We need the coupling between a servo's output shaft and the sheet arm that it swings. Measure everything from the arm's inside face, inward along the axis.

The shaft ends 1.0 mm in. It has the standard 25-tooth spline (module 0.22, 30 degrees, 5.8 mm across, 3.7 long) and an M3 thread in its end for an M3 x 6 screw with a 5.5 mm head. The arm is 20 mm wide with a round end, and has an 8 mm centre hole and four 3.2 mm holes on a 14 mm circle for M3 x 5 screws, which reach 3 mm in.

The case's boss starts 3.8 mm in, with an 8.6 mm hole round the shaft. Behind it, 4.7 mm in, lies a ball bearing whose outer ring stands still. A fixed bracket lies 3.2 mm in, from 10 mm off the axis outward.

Stall torque is 1.96 N m, either way. Indoor use; 50,000 a year.

The disc has to pass 1.96 N m from a fine spline to four screws without working loose. It is turned from 6061-T6 bar, and the spline is broached.

The flange is 20 mm across, like the arm, and 2.5 thick, tapped M3 right through. That leaves 0.7 mm to the fixed bracket.

The spline hole is blind. It stops at a 1 mm web, which the centre screw clamps against the shaft's end, so the disc can't creep along the teeth. The broach runs out into a groove 6 mm across and 0.5 wide under the web.

To gain spline length, a nose of 7.2 mm reaches into the boss's 8.6 mm hole and stops 0.3 mm short of the bearing. About 2.6 mm of full teeth remain. Shared evenly, the pressure is 1960 / (2.75 × 25 × 0.3 × 2.6) = 37 MPa, which the alloy carries easily.

The model, in FreeCAD:

```python
"""Driven disc. Its spline is blind, and the centre screw clamps its web on the shaft's end.

The disc is built from the arm's inside face, with z inward. FRONT_BEARING_Z, SHAFT_Z and DRIVEN_FACE
count the other way, from the rear face of the servo's case outward.
"""

import math
import FreeCAD as App
import Part
from FreeCAD import Vector

# module, teeth, shift, pressure angle
SPLINE = (0.22, 25, 0.0, 30)  # the standard 25T servo spline, 5.8 across
BACKLASH = 0.02  # off the thickness of the shaft's teeth, and the play of the hole over them
SPLINE_SOCKET = (5.2, 5.85)
FRONT_BEARING = (6.0, 10.0, 3.0)
FRONT_BEARING_Z = 36.6
SHAFT_Z = (22.2, 43.3)
SPLINE_START = FRONT_BEARING_Z + FRONT_BEARING[2]
DISC_D, DISC_T, DISC_CIRCLE, DISC_THREAD = 20.0, 2.5, 14.0, 3.0
DISC_EDGE = 0.25
DRIVEN_FACE = 44.3
HUB_D, HUB_L, NOSE_D = 10.0, 1.0, 7.2
DRIVEN_WEB = DRIVEN_FACE - SHAFT_Z[1]  # it seats on the shaft's end
DRIVEN_DISC_L = DRIVEN_FACE - SPLINE_START - 0.3
CHIP_GROOVE = (6.0, 0.5)  # the spline's broach runs out in it
FIXING_D = 3.2  # for M3, ISO 273 fine
DISC_SCREWS = [(DISC_CIRCLE / 2 * dx, DISC_CIRCLE / 2 * dy) for dx, dy in ((1, 0), (0, 1), (-1, 0), (0, -1))]


def polar(r, angle):
    return Vector(r * math.cos(angle), r * math.sin(angle), 0)


def half_tooth(gear, r):
    """Half the angle that an involute tooth takes up at radius r."""
    module, teeth, shift, angle = gear
    pressure, pitch_d = math.radians(angle), module * teeth
    thickness = module * (math.pi / 2 + 2 * shift * math.tan(pressure)) - BACKLASH
    roll = math.acos(min(1.0, pitch_d / 2 * math.cos(pressure) / r))
    return thickness / pitch_d + math.tan(pressure) - pressure - math.tan(roll) + roll


def socket_points(gear, socket, play=0.0):
    """The broached hole that takes this gear's teeth; it is wider than each tooth by play."""
    teeth = gear[1]
    inner, outer = socket[0] / 2, socket[1] / 2
    flank = [(r, half_tooth(gear, r) + play / 2 / r) for r in (inner, (inner + outer) / 2, outer)]
    tooth = [(r, -half) for r, half in flank] + [(outer, 0)] + flank[::-1]
    return [polar(r, 2 * math.pi * k / teeth + a) for k in range(teeth) for r, a in tooth]


def face(points):
    return Part.Face(Part.makePolygon(points + points[:1]))


def turned(profile):
    """A round piece, from the (diameter, z) corners of its half section."""
    section = face([Vector(d / 2, 0, z) for d, z in profile])
    return section.revolve(Vector(0, 0, 0), Vector(0, 0, 1), 360)


def disc_profile(bore, length):
    """A disc's flange and hub from the outer face inward, as (diameter, z)."""
    e = DISC_EDGE
    return [
        (DISC_D - 2 * e, 0), (DISC_D, e), (DISC_D, DISC_T - e), (DISC_D - 2 * e, DISC_T),
        (HUB_D, DISC_T), (HUB_D, DISC_T + HUB_L), (NOSE_D, DISC_T + HUB_L), (NOSE_D, length),
        (bore + 0.6, length), (bore, length - 0.3), (bore, 0),
    ]


disc = turned(disc_profile(SPLINE_SOCKET[0], DRIVEN_DISC_L))

socket = face(socket_points(SPLINE, SPLINE_SOCKET, BACKLASH)).extrude(Vector(0, 0, DRIVEN_DISC_L))
socket.translate(Vector(0, 0, DRIVEN_WEB))
disc = disc.cut(socket)
disc = disc.cut(Part.makeCylinder(CHIP_GROOVE[0] / 2, CHIP_GROOVE[1], Vector(0, 0, DRIVEN_WEB)))

disc = disc.fuse(Part.makeCylinder(HUB_D / 2, DRIVEN_WEB)).removeSplitter()

holes = [Part.makeCylinder(FIXING_D / 2, DRIVEN_DISC_L + 2, Vector(0, 0, -1))]
holes += [Part.makeCylinder(DISC_THREAD / 2, DRIVEN_DISC_L + 2, Vector(x, y, -1)) for x, y in DISC_SCREWS]
for hole in holes:
    disc = disc.cut(hole)

result = disc.removeSplitter()
Part.show(result)
```
